- Stays on a therapy handpiece and lets it hang in a robot's bracket, and lift out upward; 120 a year.
- Datum: the handpiece's shoulder, z = 0, 44 mm across. Below it the neck is 38 mm across. A screwed-on applicator, 48 mm across, begins at z = −18.
- The neck has a key 11.8 mm wide and 2.8 high under the shoulder, at −25°, standing 2.5 mm out.
- The bracket's ring is 9 mm high, with a 48.3 mm bore that opens at 45° to 50.2 mm at z = 0.
- A hand-turned M5 screw with a cone point comes through the ring at 175°, z = −4.5.
- Loads: 1.5 kg hanging; 50 N upward from the patient.
- It must not turn or rattle on the neck.

The collar fills the neck from shoulder to applicator, 18 mm, so the applicator shuts it in. Its 38.1 mm bore slides on. A slot 12 mm wide and 3 deep takes the neck's key, and an M6 set screw at z = −13.5 takes up the last play. That screw sits below the ring and inside the wall, so it passes the bore.

Outside it is 48 mm, 0.15 mm a side less than the ring. A 45° brim, 49.6 mm across, rests on the ring's cone and centres the handpiece as it drops in. Weight alone can't hold it against the patient: 50 N up less 15 N leaves 35 N for the cone-pointed screw, which enters a hole 5.2 mm wide and 1.5 deep.

It is turned from 6061, milled for the key's slot, drilled, tapped, and anodised against wear from handling.

The part in CadQuery (millimetres):

```python
"""Lock collar. It stays on the handpiece's neck, shut in by the applicator; z = 0 is the shoulder."""

import cadquery as cq

LEAD = 0.5  # lead-in of bores and spigots
PROBE_NECK = 38
CLAMP_R, CLAMP_H, CLAMP_KEY, LOCK_R, LOCK_SCREW = 27, 9, (12, 3, -25), 24, 5  # the key: width, depth, angle; the screw's angle
LOCK_SEAT = 1.1
DIMPLE = (5.2, 1.5)
THUMB_AT = 175

bore, brim = PROBE_NECK / 2 + 0.05, LOCK_R + LOCK_SEAT - 0.3
collar = (
    cq.Workplane("XZ")
    .polyline([(bore, 0), (brim, 0), (brim, -0.3), (LOCK_R, -LOCK_SEAT), (LOCK_R, -2 * CLAMP_H), (bore, -2 * CLAMP_H)])
    .close()
    .revolve(360, (0, 0, 0), (0, 1, 0))
    .faces("<Z").edges().chamfer(LEAD)
    .faces(">Z").edges(cq.selectors.RadiusNthSelector(0)).chamfer(LEAD)
)

key = (
    cq.Workplane("XY")
    .box(16, CLAMP_KEY[0], 2 * CLAMP_KEY[1])
    .translate(((PROBE_NECK / 2 + CLAMP_R) / 2, 0, 0))
    .rotate((0, 0, 0), (0, 0, 1), CLAMP_KEY[2])
)

# M6, through the wall
screw_hole = (
    cq.Workplane("YZ", origin=(0, 0, -1.5 * CLAMP_H))
    .circle(6 / 2)
    .extrude(LOCK_R + 0.6)
    .rotate((0, 0, 0), (0, 0, 1), LOCK_SCREW)
)

# drilled, with a conical bottom
r, depth = DIMPLE[0] / 2, DIMPLE[1]
dimple = (
    cq.Workplane("XZ", origin=(LOCK_R, 0, -CLAMP_H / 2))
    .polyline([(0.6, 0), (0.6, r), (-depth, r), (-depth - 0.6 * r, 0)])
    .close()
    .revolve(360, (0, 0, 0), (1, 0, 0))
    .rotate((0, 0, 0), (0, 0, 1), THUMB_AT)
)

result = collar.cut(key).cut(screw_hole).cut(dimple)
```
